- Turns three pairs of live blades by 68° in a 690 V switch. Creepage between poles: 12.5 mm.
- Millimetres: z rightward along the axis from the middle pole; angles from rearward, upward positive, switch open. Closing turns them negative.
- Bearings: diameter 33, at z −72 to −48, −30 to −9, 9 to 30 and 48 to 53.4. End faces at −72 and 53.4; a 23 mm hole leads on to the right.
- Blade packs at z −39, 0 and 39, lying fore and aft: 16.7 high, 16 wide over their springs.
- Stop keys: two opposite, 30° wide, from radius 13.5 outward, z −72 to −58.5, centred at −34°. Landing energy about 1.3 J.
- Drive cam from z 60.2. Its two opposite dogs, 40° wide, radius 6.3 to 10.5, reach z 56.2, centred at 156°. They must turn 57° before they push.
- Pivot pin: diameter 8, from z 52.
- 30,000 a year.

Three live blade sets share one shaft, so the shaft itself must be the insulator. SMC is also expected to take the landing blow. It is pressed along the blade openings, which pass right through; a slide at each end forms the stop notches and the drive jaws.

- **Body:** 32.7 mm in diameter, with 0.3 mm of play in the bearings. It is 125 mm long between end faces, with 0.2 mm free at each.
- **Openings:** 17 × 16 mm. Above and below each, a segment about 7.8 mm thick carries the torque.
- **Between poles:** about 22.7 mm of surface separates the openings. Pockets from both sides thin the mass there but leave a solid 5 mm web.
- **Stop notches:** 98° wide, which is the 30° key plus 68° of travel.
- **Jaws:** gaps of 99° hold the 40° dogs, their 57° of free turn and 2° spare.

The landing energy is an estimate, and the diameter has little to spare for it, so an endurance test must confirm it.

The model, in FreeCAD:

```python
"""Rotor."""

import math

import FreeCAD as App
import Part
from FreeCAD import Vector

PITCH = 39
POLES = (-PITCH, 0, PITCH)
CAM_TURN = 125
ROTOR_TURN = 68
DRAFT = 0.5
WIDTH = 150
END_L = WIDTH / 2 - 1.5 * PITCH
RIM = 3
BRACKET_X = WIDTH / 2 - RIM
ROTOR_D = 32.7
END_FLOAT = 0.2
STOP_R, STOP_ANGLE = 13.5, 30  # two keys in the left bearing stop the rotor
HOLLOW_D, HOLLOW_TOP, HOLLOW_L = 22, 4, 20
POCKET_L, POCKET_W, ROTOR_WEB = 14, 9, 5  # coring between the poles
OPENING_W, OPENING_H, OPENING_R = 16, 17, 0.8
MECH_X = 55.4
LIP_T = 2
CAM_X = (BRACKET_X + MECH_X) / 2
CAM_T = 7
DOG_AT = 156
DOG_ANGLE = 40
DOG_IN = 6.3
DOG_L = 4
JAW_D = 22
PIVOT_D = 8
PIVOT_X = 52
AXIS = Vector(0, 0, 1)


def taper(length, draft=DRAFT):
    """How far a drafted wall leans over a length."""
    return length * math.tan(math.radians(draft))


def turned(shape, angle):
    """A copy turned about the rotor's axis."""
    return shape.rotated(Vector(0, 0, 0), AXIS, angle)


def outline(x, centres, radius):
    """A wire across X, rounded about two or four centres (y, z), counterclockwise from the top right."""
    sweep = 360 / len(centres)
    arcs = []
    for i, (y, z) in enumerate(centres):
        angles = [math.radians((i + part) * sweep) for part in (0, 0.5, 1)]
        arcs.append([Vector(x, y + radius * math.cos(a), z + radius * math.sin(a)) for a in angles])
    edges = []
    for i, points in enumerate(arcs):
        edges.append(Part.Arc(*points).toShape())
        edges.append(Part.LineSegment(points[2], arcs[(i + 1) % len(arcs)][0]).toShape())
    return Part.Wire(edges)


def pocket(x, length, centres, radius, draft):
    """A core that widens outwards along X."""
    return Part.makeLoft(
        [outline(x, centres, radius), outline(x + length, centres, radius + taper(length, draft))], True, True
    )


def sectors(outer, width, middle, mouth, floor, draft=0):
    """Two opposite wedges from their mouth to their floor, with drafted sides."""
    half = math.radians(width / 2)
    x, y = 3 * outer * math.cos(half), 3 * outer * math.sin(half)
    face = Part.Face(Part.makePolygon([Vector(0, 0, mouth), Vector(x, -y, mouth), Vector(x, y, mouth), Vector(0, 0, mouth)]))
    # leaning the wedge outwards moves both sides in by the draft
    lean = taper(abs(mouth - floor), draft) / math.sin(half)
    wedge = face.extrude(Vector(lean, 0, floor - mouth))
    return turned(wedge, middle).fuse(turned(wedge, middle + 180))


left, right, end = END_FLOAT - BRACKET_X, MECH_X - LIP_T - END_FLOAT, CAM_X - CAM_T / 2 - 0.3

y, z = OPENING_H / 2 - OPENING_R, OPENING_W / 2 - OPENING_R
opening = pocket(0, ROTOR_D / 2 + 1, [(y, z), (-y, z), (-y, -z), (y, -z)], OPENING_R, DRAFT)

z = (POCKET_L - POCKET_W) / 2
coring = pocket(ROTOR_WEB / 2, ROTOR_D / 2, [(0, z), (0, -z)], POCKET_W / 2, 1)

# the hollow is a drafted round core with a flat top
lean = taper(HOLLOW_L)
hollow = turned(Part.makeCone(HOLLOW_D / 2, HOLLOW_D / 2 - lean, HOLLOW_L, Vector(0, 0, left)), 90)
flat = Part.Face(Part.makePolygon([
    Vector(-ROTOR_D, HOLLOW_TOP, left),
    Vector(-ROTOR_D, ROTOR_D, left),
    Vector(-ROTOR_D, ROTOR_D, left + HOLLOW_L),
    Vector(-ROTOR_D, HOLLOW_TOP - lean, left + HOLLOW_L),
    Vector(-ROTOR_D, HOLLOW_TOP, left),
]))
hollow = hollow.cut(flat.extrude(Vector(2 * ROTOR_D, 0, 0)))

# the body, and a boss in which the jaws and the pivot pin's bearing are cut below
rotor = Part.makeCylinder(ROTOR_D / 2, right - left, Vector(0, 0, left))
jaw = Part.makeCone(JAW_D / 2, JAW_D / 2 - taper(end - right), end - right, Vector(0, 0, right))
rotor = rotor.fuse(jaw).removeSplitter()

for turn in (0, 180):
    for z in (-PITCH / 2, PITCH / 2):
        rotor = rotor.cut(turned(coring, turn).translated(Vector(0, 0, z)))
    for pole in POLES:
        rotor = rotor.cut(turned(opening, turn).translated(Vector(0, 0, pole)))
rotor = rotor.cut(hollow)

# for the stop keys
notch_l = END_L - RIM + END_FLOAT
notches = sectors(ROTOR_D, STOP_ANGLE + ROTOR_TURN, 0, left, left + notch_l)
notches = notches.cut(turned(Part.makeCylinder(STOP_R - 0.2, notch_l, Vector(0, 0, left)), 90))
rotor = rotor.cut(notches)

# the room for the cam's dogs, with 2 degrees spare so that the rotor never stops the cam
play = CAM_TURN - ROTOR_TURN
gap_l = DOG_L + 0.3
gaps = sectors(JAW_D / 2 + 1, DOG_ANGLE + play + 2, DOG_AT - play / 2, end, end - gap_l, DRAFT)
gaps = gaps.cut(Part.makeCone(DOG_IN - 0.3 + taper(gap_l), DOG_IN - 0.3, gap_l, Vector(0, 0, end - gap_l)))
rotor = rotor.cut(gaps)

rotor = rotor.cut(Part.makeCone(PIVOT_D / 2 + 0.1, PIVOT_D / 2 + 0.2, 10, Vector(0, 0, PIVOT_X - 0.7)))

result = rotor
Part.show(result)
```
